As the front of a 650 mm wide battery box that gets knocked about, this piece carries the controls, none of which may stand out past the box's front plane. Measured from the middle and from the floor's underside, it takes at 49 mm height two lamps with 10 mm stems at 100 mm either side, standing 10 mm proud of their panel, a 22 mm button 52 mm to the right and a 66 x 33 mm display 29 mm to the left; two 750 N lid latches take M3 screws at 30.5 mm height, 211 and 221 mm out. The lid's edge comes down to 59 mm beyond 147 mm from the middle and slopes back at 45 degrees from 80 mm up, the floor's front edge slopes back below 22 mm, and castors need the corners beyond 254 mm free below 31 mm; 400 a year.

Controls that may not stick out need a recess, and one sheet can form it without welds. The piece is DC01, 1.9 mm thick, laser-cut flat with every opening and then given two 45 degree bends each side.

The recess is 11 mm deep, so the lamps end 1 mm inside the front plane. It is 290 mm wide at its mouth, enough for the lamps at 100 mm either side.

Set further back, the panel meets the sloping lid higher and the sloping floor lower. It therefore runs from 13.8 to 87.2 mm, while the wings run only from 23.4 to 58 mm. The edges of the slanted flanks join the two. At its foot a flank is only 10.4 mm deep, and there the sloping floor's inner face stands at 14.3 mm. Lower edges that ran straight down to the panel's 13.8 mm would dip up to 0.5 mm into the floor's 1.9 mm sheet, and the piece wouldn't seat fully. They therefore follow the floor 0.1 mm clear of it, end at 14.4 mm and keep that height through the bends to the panel. The wings' lower corners are cut away to 31 mm for the castors.

Holes of 4.2 mm take pressed-in M3 nuts, so the latches can be changed from outside.

CAD program (FreeCAD, mm):

```python
"""Box front. x runs from the middle, y from the box's rear face, 271 behind its front plane, and z from the underside of its floor."""

import math
import FreeCAD as App
import Part
from FreeCAD import Vector

WIDTH = 650  # over the box
WELD_GAP = 0.1
SHEET = 1.9
BOX_D, BOX_H, BOX_BEVEL = 271, 126, 46
BEND_R = 2
SHELF_Z = 31
POCKET_X = 252
CHIN = 22  # bevel under the front wall
SLOT_W = SHEET + 2 * WELD_GAP
FRONT_H = 58
RECESS_X, RECESS_D = 145, 11
PANEL_Y = RECESS_D - BOX_D
PANEL_Z = 49
LAMP_X, DISPLAY_X, BUTTON_X = 100, -29, 52
DISPLAY_CUT = (66, 33)
BUTTON_HOLE = 22.5
LATCH_X, LATCH_Z = 216, 44.5  # the lever's pivot
LATCH_SCREWS = [(-14, -5), (-14, 5)]
CLINCH_HOLE = {3: 4.2, 4: 5.4}


def pair(pitch, at=(0, 0)):
    return [(at[0] + i * pitch / 2, at[1]) for i in (-1, 1)]


LATCH_HOLES = [(s * LATCH_X + across, LATCH_Z + along) for s in (-1, 1) for along, across in LATCH_SCREWS]


def rounded(points, radii):
    """Face inside a closed outline, each corner rounded to its radius; 0 leaves it sharp."""
    corners = []
    for k, (p, r) in enumerate(zip(points, radii)):
        if r == 0:
            corners.append((p, None, p))
            continue
        back = (points[k - 1] - p).normalize()
        ahead = (points[(k + 1) % len(points)] - p).normalize()
        half = back.getAngle(ahead) / 2
        reach = r / math.tan(half)
        middle = p + (back + ahead).normalize() * (r / math.sin(half) - r)
        corners.append((p + back * reach, middle, p + ahead * reach))
    edges = []
    for k, (first, middle, last) in enumerate(corners):
        if middle is not None:
            edges.append(Part.Arc(first, middle, last).toShape())
        edges.append(Part.LineSegment(last, corners[(k + 1) % len(corners)][0]).toShape())
    return Part.Face(Part.Wire(edges))


def folded(points, thickness, radius):
    """Section of a bent sheet. The points run along one face; the metal lies to their left."""
    corners = [Vector(x, y, 0) for x, y in points]
    ways = [(b - a).normalize() for a, b in zip(corners, corners[1:])]
    lefts = [Vector(-w.y, w.x, 0) for w in ways]
    shifts = [lefts[0], *((a + b) * (1 / (1 + a.dot(b))) for a, b in zip(lefts, lefts[1:])), lefts[-1]]
    others = [p + s * thickness for p, s in zip(corners, shifts)]
    left_turns = [a.cross(b).z > 0 for a, b in zip(ways, ways[1:])]
    corner_radii = [0, *(radius + thickness if left else radius for left in left_turns), 0]
    other_radii = [0, *(radius if left else radius + thickness for left in left_turns), 0]
    return rounded(corners + others[::-1], corner_radii + other_radii[::-1])


FRONT_PLAN = [(-WIDTH / 2, -BOX_D), (-RECESS_X, -BOX_D), (RECESS_D - RECESS_X, PANEL_Y), (RECESS_X - RECESS_D, PANEL_Y), (RECESS_X, -BOX_D), (WIDTH / 2, -BOX_D)]
FRONT_LOW = CHIN + 1.4  # on the edge of the floor's bevel
PANEL_LOW, PANEL_HIGH = CHIN - RECESS_D + 2.8, BOX_H - BOX_BEVEL + RECESS_D - 3.8
FLANK_LIFT = 0.6  # a flank's foot is less deep than the panel, and the floor's bevel stands higher there


def recess_flank():
    """Where the flat of a recess's flank starts and ends, measured from its outer corner."""
    tangent = math.tan(math.radians(22.5))
    return (BEND_R + SHEET) * tangent, RECESS_D * math.sqrt(2) - BEND_R * tangent


def block(x, z, width, height, y, depth):
    """Box centred on x and y, standing on z."""
    return Part.makeBox(width, 2 * depth, height, Vector(x - width / 2, y - depth, z))


def hole(x, z, radius):
    return Part.makeCylinder(radius, 4 * RECESS_D, Vector(x, PANEL_Y - 2 * RECESS_D, z), Vector(0, 1, 0))


start, end = recess_flank()
front = folded(FRONT_PLAN, SHEET, BEND_R)
front.translate(Vector(0, 0, PANEL_LOW))
front = front.extrude(Vector(0, 0, PANEL_HIGH - PANEL_LOW))

for s in (-1, 1):
    wall_w = WIDTH - 2 * RECESS_X
    pocket_w = WIDTH - 2 * (POCKET_X + SLOT_W)
    cuts = [
        block(s * WIDTH / 2, FRONT_H, wall_w, BOX_H, -BOX_D, 2 * SHEET),
        block(s * WIDTH / 2, FRONT_LOW - BOX_H, wall_w, BOX_H, -BOX_D, 2 * SHEET),
        block(s * WIDTH / 2, SHELF_Z - BOX_H, pocket_w, BOX_H, -BOX_D, 2 * SHEET),
    ]
    # each flank follows the lid above and the bevel below
    along = Vector(-s, 1, 0).normalize()
    normal = Vector(1, s, 0).normalize()
    for outline in (
        [(-5, FRONT_H), (start, FRONT_H), (start, PANEL_HIGH - RECESS_D + 1), (end, PANEL_HIGH), (end, BOX_H), (-5, BOX_H)],
        [(-5, 0), (end, 0), (end, PANEL_LOW + FLANK_LIFT), (SHEET + WELD_GAP, FRONT_LOW), (-5, FRONT_LOW)],
    ):
        corner = Vector(s * RECESS_X, -BOX_D, 0) - normal * (3 * SHEET)
        points = [corner + along * u + Vector(0, 0, z) for u, z in outline]
        face = Part.Face(Part.makePolygon(points + points[:1]))
        cuts.append(face.extrude(normal * (6 * SHEET)))
    for tool in cuts:
        front = front.cut(tool)

openings = [hole(x, z, 5.2) for x, z in pair(2 * LAMP_X, (0, PANEL_Z))]
openings.append(hole(BUTTON_X, PANEL_Z, BUTTON_HOLE / 2))
display_w, display_h = DISPLAY_CUT[0] + 0.4, DISPLAY_CUT[1] + 0.4
openings.append(block(DISPLAY_X, PANEL_Z - display_h / 2, display_w, display_h, PANEL_Y, 2 * RECESS_D))
openings += [hole(x, z, CLINCH_HOLE[3] / 2) for x, z in LATCH_HOLES]
for x, z in pair(2 * RECESS_X, (0, PANEL_LOW)):
    # lifts the lower edge through the bends beside the panel too
    openings.append(block(x, z - FLANK_LIFT, 2 * (RECESS_D + 1), 2 * FLANK_LIFT, PANEL_Y, 2 * RECESS_D))
for tool in openings:
    front = front.cut(tool)

result = front.removeSplitter()
Part.show(result)
```
